- Closes the left side of a robot's upper arm over a belt drive; 400 a year.
- Datum: shoulder axis at (0, 0), elbow axis at (405, 0); heights run outward from the arm's mid-plane.
- It seats over a ledge at 48, on a seal 1.35 thick when squeezed. The raised pad inside the ledge stands 3.5 inside the arm's outline.
- Arm outline, arcs joined by tangents: R57 round the elbow; hollow R330 about (255, −360), R58 about (98, −108) and R195 about (160, 238); full R150 about (340, −92).
- M3 threads enter the pad's edge at height 54: at −64° and 70° round the elbow, and in both edges near x = 196. One more faces outward at (96, 0), on a pad at 50.
- Motor pulley: R21 at (255, 11), up to height 77, with ±2 of belt adjustment. Driven pulley: up to 76 at the elbow.
- The arm's own barrel, R80 round the shoulder, stands up to 54.
- A fixed ear and its cover must never be touched. Their outline is R80 round the shoulder and runs down to a foot of R50 about a point 91 away, which comes to (45.5, −78.8) when the arm is at its lowest. The ears' inner faces are at 56.5.
- Dust, coolant splash, knocks.

The cover needs a deep, smooth shell that seals all round and takes knocks, so it is injection moulded in ABS with a 3 mm wall. That wall leaves 0.5 mm to the arm's pad.

Its face rises from 54 mm near the shoulder, inside the ears' 56.5 mm, to 88 mm over the elbow. Above the motor pulley this leaves about 3 mm, even with the belt adjusted to its end. The lower end is cut to R82, 2 mm clear of the arm's barrel. With the arm at its lowest, the ear's foot lies over this end as far as x = 91; the face stays level at 54 mm up to x = 105, and so passes 2.5 mm inside the ear.

The sides lean inward so that the shell leaves the mould. Four screw holes lie across the mould's opening direction. They are drilled and countersunk in a jig afterwards, which saves slides in the tool. The fifth screw goes through a solid 12 mm post that stands on the arm's pad, so tightening it cannot crush the seal. An oval boss, 50 × 21 mm and 4 mm high, marks the elbow.

CAD program (CadQuery, mm):

```python
"""Left arm cover. It is drawn on the right of the arm and mirrored, so the brief's heights run along -Z from the arm's mid-plane."""

import math
import cadquery as cq

ARM_LENGTH = 405  # shoulder axis to elbow axis
GASKET_GAP = 1.35
STOCK = 2  # on cast faces that are machined
ARM_RIM = [(0, 0, 80), (98, -108, -58), (255, -360, -330), (ARM_LENGTH, 0, 57), (340, -92, 150), (160, 238, -195)]
ARM_COVER_FROM, ARM_COVER_R = 68, 82  # its lower end, round the barrel
ARM_LEDGE = 48
ARM_ROOF = [(105, 54), (165, 64.5), (230, 82.5), (290, 88)]  # along the arm, the cover's face
ARM_TAPER = [(0, 0), (10, 0.4), (25, 2.8), (42, 7.5)]
ARM_SCREW_ANGLES = (-64, 70)  # round the elbow
ARM_SCREW_X, ARM_END_SCREW_X = 196, 96
OVAL, OVAL_HIGH = (50, 21), 4
COVER_WALL = 3
COVER_EDGE = 4
SCREW_CLEAR = 3.4  # for M3
RIM_SCREW_UP = 6
OVAL_HOLES = 13
SUNK_MOUTH, SCREW_SUNK = 6.9, 0.35  # the countersink for M3, and how far under the rim it starts
ARM_COVER_Z = ARM_LEDGE + GASKET_GAP


def straights(circles, inset=0.0, z=0.0):
    """The straight runs (start, end) of a belt round circles (x, y, r)."""
    wheels, runs = [(cq.Vector(x, y, z), r - inset) for x, y, r in circles], []
    for (a, r), (b, s) in zip(wheels, wheels[1:] + wheels[:1]):
        way = b - a
        turn = math.atan2(way.y, way.x) - math.acos((r - s) / way.Length)
        out = cq.Vector(math.cos(turn), math.sin(turn), 0)
        runs.append((a + out * r, b + out * s))
    return runs


def rim(circles, inset=0.0, z=0.0):
    """The outline that runs anticlockwise round circles (x, y, r) like a belt; it is hollow where r is negative."""
    runs, edges = straights(circles, inset, z), []
    for (p, q), (after, _) in zip(runs, runs[1:] + runs[:1]):
        edges += [cq.Edge.makeLine(p, q), cq.Edge.makeTangentArc(q, q - p, after)]
    return cq.Wire.assembleEdges(edges)


def oblong(x0, x1, y0, y1, r):
    """Circles for the rim of a rectangle with round corners."""
    return [(x0 + r, y0 + r, r), (x1 - r, y0 + r, r), (x1 - r, y1 - r, r), (x0 + r, y1 - r, r)]


def stack(circles, *levels):
    """A loft along Z through one rim at levels (z, inset)."""
    return cq.Solid.makeLoft([rim(circles, inset, z) for z, inset in levels], len(levels) == 2)


def roof(points, inset, ends, low):
    """All that lies under a line (x, z) which is level before and after its points."""
    run = [(x, z - inset) for x, z in points]
    return (
        cq.Workplane("XZ")
        .spline(run, tangents=[(1, 0), (1, 0)])
        .lineTo(ends[1], run[-1][1])
        .lineTo(ends[1], low)
        .lineTo(ends[0], low)
        .lineTo(ends[0], run[0][1])
        .close()
        .extrude(100, both=True)
    )


def round_top(body, r):
    """Rounds the edges between the faces that look up and the sides."""
    tops = [edge for face in body.faces().vals() if face.normalAt().z > 0.8 for edge in face.Edges()]
    outer = [edge for edge in tops if sum(edge.isSame(other) for other in tops) == 1]
    return body.newObject(outer).fillet(r)


def oval(inset, lean=0.2):
    """The raised oval on the elbow; it widens towards its foot."""
    high = OVAL_HIGH + 1
    foot = inset - lean * high
    return (
        cq.Workplane("XY", origin=(ARM_LENGTH, 0, ARM_ROOF[-1][1] - inset - 1))
        .ellipse(OVAL[1] / 2 - foot, OVAL[0] / 2 - foot)
        .workplane(offset=high)
        .ellipse(OVAL[1] / 2 - inset, OVAL[0] / 2 - inset)
        .loft(ruled=True)
    )


def arm_cover_shape(wall):
    sides = cq.Workplane(obj=stack(ARM_RIM, *((ARM_COVER_Z + up, inset + wall) for up, inset in ARM_TAPER)))
    body = sides.intersect(roof(ARM_ROOF, wall, (-100, ARM_LENGTH + 80), ARM_LEDGE))
    top, r = ARM_ROOF[1][1], ARM_COVER_R + wall
    barrel = cq.Solid.makeCone(r, r + 0.4, top - ARM_COVER_Z, cq.Vector(0, 0, ARM_COVER_Z))
    end = stack(oblong(-100, ARM_COVER_FROM + wall, -100, 100, 5), (ARM_COVER_Z, 0), (top, -0.4))
    return (
        round_top(body, COVER_EDGE - wall)
        .cut(cq.Workplane(obj=barrel))
        .cut(cq.Workplane(obj=end))
        .union(oval(wall))
    )


def rim_screw(x, y, r, angle, z):
    """The place of a screw that enters a round rim from the side."""
    way = cq.Vector(math.cos(math.radians(angle)), math.sin(math.radians(angle)), 0)
    return cq.Location(cq.Plane(cq.Vector(x, y, z) + way * r, (0, 0, 1), way))


def arm_edge(run, x, y, z):
    """The place on a straight run of the arm's outline that is nearest to a point outside it, looking out."""
    p, q = straights(ARM_RIM, 0, z)[run]
    point, along = cq.Vector(x, y, z), (q - p).normalized()
    spot = p + along * (point - p).dot(along)
    return cq.Location(cq.Plane(spot, (0, 0, 1), point - spot))


def arm_screws():
    """Two round the elbow, and one in each edge further down."""
    z = ARM_LEDGE + RIM_SCREW_UP
    return [
        *(rim_screw(*ARM_RIM[3], angle, z) for angle in ARM_SCREW_ANGLES),
        arm_edge(1, ARM_SCREW_X, -60, z),
        arm_edge(4, ARM_SCREW_X, 60, z),
    ]


def sunk_hole(deep):
    """What a countersunk screw hole takes away, down from the origin."""
    r = SCREW_CLEAR / 2
    return (
        cq.Workplane("XZ")
        .polyline([(0, 0.6), (SUNK_MOUTH / 2 + 0.6, 0.6), (r, r - SUNK_MOUTH / 2), (r, -deep), (0, -deep)])
        .close()
        .revolve(360, (0, 0), (0, 1))
        .val()
    )


cover = arm_cover_shape(0).cut(arm_cover_shape(COVER_WALL))

# boss of the end screw
boss_top = ARM_ROOF[0][1] - 1
boss = cq.Solid.makeCone(
    6, 5.5, boss_top - ARM_LEDGE - STOCK, cq.Vector(ARM_END_SCREW_X, 0, boss_top), cq.Vector(0, 0, -1)
)
cover = cover.union(cq.Workplane(obj=boss))

# blind holes in the oval
for way in (-1, 1):
    mouth = cq.Vector(ARM_LENGTH, way * OVAL_HOLES / 2, ARM_ROOF[-1][1] + OVAL_HIGH)
    cover = cover.cut(cq.Workplane(obj=cq.Solid.makeCone(2, 1.8, 1.5, mouth, cq.Vector(0, 0, -1))))

# screw holes
hole = sunk_hole(COVER_WALL + 1.5)
places = [place * cq.Location((0, 0, -SCREW_SUNK)) for place in arm_screws()]
places.append(cq.Location((ARM_END_SCREW_X, 0, ARM_ROOF[0][1])))
for place in places:
    cover = cover.cut(cq.Workplane(obj=hole.moved(place)))

result = cover.mirror("XY")
```
